This is the aft length of a small catamaran's hull. Two are needed a year. Datum: middle of the keel at the transom.

- Outside, continue the next length: 100 wide, 164 deep, keel flat 36 wide, bilge radius 72 up to 60 high. That length begins 266 ahead; its skin is 2.4 thick.
- Seat a 3 mm bulkhead at that joint.
- A deck is glued on top. Blocks under it, 50 wide and 15 deep, must pass inside.
- A thruster bracket bolts under the keel with four M5, 9 either side of centre, 18 and 144 ahead. It ends 154 ahead. The thruster reaches 113 below the keel.
- Ashore, this hull's stern carries 45 N, never on the thruster.
- An M12 vent, with a nut 18 across flats and 6 thick, sits 152 up.
- Water stands 101 up; nothing may leak below that.
- The printer takes 380.

Two curved shells a year, with many built-in features, suit nylon powder printing in PA12, sealed and painted. The skin is 2.4 thick. A 15 mm lap enters the next length with 0.4 play a side for filled epoxy, and a ledge inside it seats the bulkhead.

To keep the ground off the thruster, a solid skeg reaches 118 below the keel, 5 past the duct. It tapers from 104 × 12 to 50 × 7, and its aft edge stands 158 ahead of the transom, clear of the bracket.

Four solid floors, 14 long and 16 high, stiffen the keel. Two stand over the skeg. The other two take the M5 inserts in holes 12 deep, so 4 mm of nylon remains above each and the hull stays tight.

The top is open 76 wide for the deck's blocks, between flanges that take the glue. A hexagonal pocket inside the transom holds the vent's nut.

The part in FreeCAD (millimetres):

```python
"""Stern section. The bracket's inserts sit in blind holes in the keel."""

import FreeCAD as App
import Part
from FreeCAD import Vector
from math import asin, cos, pi, sin, sqrt

FORWARD = Vector(0, -1, 0)
SIDES = (1, -1)  # port, starboard
PLAY, LAP_PLAY = 0.25, 0.4  # a side, on small and on large sintered pieces
THRUSTER_Y = 310
BRACKET_ROWS, BRACKET_PITCH = (-72, 54), 18  # from the duct's middle: beyond the cones, where a straight key reaches
INSERT_D, INSERT_L = 6, 10  # M5
HULL_W = 100
STERN_Y = 382
SEAM_YS = (116, -106)  # the printer takes 380 at most, so each hull has two glued seams; their bulkheads stand 10 or more from the deck's blocks
HULL_H, BILGE_H, BILGE_R = 170, 60, 72  # depth and bilge under water
WALL, GUNWALE, LAP, LEDGE, BULKHEAD_T = 2.4, 12, 15, 4, 3
DECK_T = 6
SKEG_H, SKEG_AFT_Y, SKEG_ROOT, SKEG_TIP = 118, 224, (104, 12), (50, 7)  # stands ahead of the duct, and takes the ground 5 before it
SKEG_FLOOR_YS, KEEL_FLOOR_L, KEEL_FLOOR_H = (140, 205), 14, 16  # solid floors carry the skeg and hold the bracket's inserts
SHELL_H = HULL_H - DECK_T
LAP_OUT, LAP_IN = WALL + LAP_PLAY, 2 * WALL + LAP_PLAY  # a lap's faces, inside the skin
STERN_L = STERN_Y - SEAM_YS[0]
RIB_H = 10
RIB_TOP = 83
FLOOR_H = 25
HULL_VENT_H, VENT_NUT = 152, (12, 18, 6)  # the transom's vent unscrews, and drains the hull when the boat is stood on end


def around(centre, pitch_x, pitch_y):
    """The two or four holes of a pattern."""
    return sorted({(centre[0] + i * pitch_x / 2, centre[1] + j * pitch_y / 2) for i in SIDES for j in SIDES})


def hull_section(inset=0, y=0):
    """The hull's cross-section, so far inside the skin."""
    side, radius = HULL_W / 2 - inset, BILGE_R - inset
    keel = HULL_W / 2 - BILGE_R + sqrt(radius**2 - (BILGE_H - inset) ** 2)
    angle = asin((BILGE_H - inset) / radius) / 2
    mid_x = HULL_W / 2 - BILGE_R + radius * cos(angle)
    mid_z = BILGE_H - radius * sin(angle)
    port_low, port_top = Vector(-side, y, BILGE_H), Vector(-side, y, SHELL_H - inset)
    star_top, star_low = Vector(side, y, SHELL_H - inset), Vector(side, y, BILGE_H)
    star_keel, port_keel = Vector(keel, y, inset), Vector(-keel, y, inset)
    return Part.Wire([
        Part.LineSegment(port_low, port_top).toShape(),
        Part.LineSegment(port_top, star_top).toShape(),
        Part.LineSegment(star_top, star_low).toShape(),
        Part.Arc(star_low, Vector(mid_x, y, mid_z), star_keel).toShape(),
        Part.LineSegment(star_keel, port_keel).toShape(),
        Part.Arc(port_keel, Vector(-mid_x, y, mid_z), port_low).toShape(),
    ])


def hull_solid(inset, y, length):
    """The hull's cross-section, extruded forward from y."""
    return Part.Face(hull_section(inset, y)).extrude(FORWARD * length)


def hull_frame(outer, inner, y, length):
    """A ring between two depths inside the skin."""
    return hull_solid(outer, y, length).cut(hull_solid(inner, y, length))


def rib(y, length, top=RIB_TOP):
    """A rib round the bilge, with a floor across the keel."""
    aft = y + length / 2
    corner = Vector(-HULL_W / 2, y - length / 2, 0)
    room = hull_solid(WALL + RIB_H, aft, length).cut(Part.makeBox(HULL_W, length, FLOOR_H, corner))
    body = hull_solid(WALL / 2, aft, length).cut(room)
    return body.common(Part.makeBox(HULL_W, length, top, corner))


def straight_section(length, transom):
    """A parallel section, with a lap that enters the next one forward, and a ledge in the lap for the bulkhead."""
    step, nose, end = 3 * WALL - length, 1.5, -length - LAP
    shell = hull_solid(0, 0, length)
    shell = shell.fuse(hull_solid(LAP_OUT, -length, LAP - nose))
    shell = shell.fuse(Part.makeLoft([hull_section(LAP_OUT, end + nose), hull_section(LAP_OUT + 1, end)], True, True))
    shell = shell.cut(hull_solid(WALL, -transom, -step - transom))
    shell = shell.cut(Part.makeLoft([hull_section(WALL, step), hull_section(LAP_IN, step - 2 * WALL)], True, True))
    shell = shell.cut(hull_solid(LAP_IN, step - 2 * WALL, 2 * LAP))
    shell = shell.fuse(hull_frame(LAP_IN - 1, LAP_IN + LEDGE, end + BULKHEAD_T + WALL, WALL))
    width = HULL_W - 2 * GUNWALE
    opening = Part.makeBox(width, length + LAP, GUNWALE, Vector(-width / 2, -transom - length - LAP, SHELL_H - GUNWALE))
    return shell.cut(opening).removeSplitter()


def skeg_section(size, z):
    """A slot along the keel, from the skeg's aft end forward."""
    r = size[1] / 2
    aft = SKEG_AFT_Y - STERN_Y
    fore = aft - size[0]
    return Part.Wire([
        Part.LineSegment(Vector(r, fore + r, z), Vector(r, aft - r, z)).toShape(),
        Part.Arc(Vector(r, aft - r, z), Vector(0, aft, z), Vector(-r, aft - r, z)).toShape(),
        Part.LineSegment(Vector(-r, aft - r, z), Vector(-r, fore + r, z)).toShape(),
        Part.Arc(Vector(-r, fore + r, z), Vector(0, fore, z), Vector(r, fore + r, z)).toShape(),
    ])


def vent_hexagon(apothem):
    """A hexagonal prism on the transom's inside, with a corner to each side."""
    r = apothem / cos(pi / 6)
    points = [Vector(r * cos(i * pi / 3), -WALL, HULL_VENT_H + r * sin(i * pi / 3)) for i in range(6)]
    return Part.Face(Part.makePolygon(points + points[:1])).extrude(FORWARD * VENT_NUT[2])


BRACKET_BOLTS = [p for y in BRACKET_ROWS for p in around((0, y), BRACKET_PITCH, 0)]


def stern_shell():
    """With its skeg, four ribs on solid floors, and a pocket for the vent's nut. Nothing pierces it under water."""
    stern = straight_section(STERN_L, WALL)
    for y in (*SKEG_FLOOR_YS, *[THRUSTER_Y + row for row in BRACKET_ROWS]):
        stern = stern.fuse(rib(y - STERN_Y, WALL))
        stern = stern.fuse(rib(y - STERN_Y, KEEL_FLOOR_L, KEEL_FLOOR_H)).removeSplitter()
    skeg = Part.makeLoft([skeg_section(SKEG_ROOT, 0), skeg_section(SKEG_TIP, -SKEG_H)], True, True)
    stern = stern.fuse(skeg)
    pocket = vent_hexagon(VENT_NUT[1] / 2 + WALL).cut(vent_hexagon(VENT_NUT[1] / 2 + PLAY))
    stern = stern.fuse(pocket).removeSplitter()
    return stern.cut(Part.makeCylinder(VENT_NUT[0] / 2 + PLAY, WALL, Vector(0, 0, HULL_VENT_H), FORWARD))


stern = stern_shell()
for x, y in BRACKET_BOLTS:
    stern = stern.cut(Part.makeCylinder(INSERT_D / 2, INSERT_L + 2, Vector(x, y + THRUSTER_Y - STERN_Y, 0)))

result = stern.removeSplitter()
Part.show(result)
```
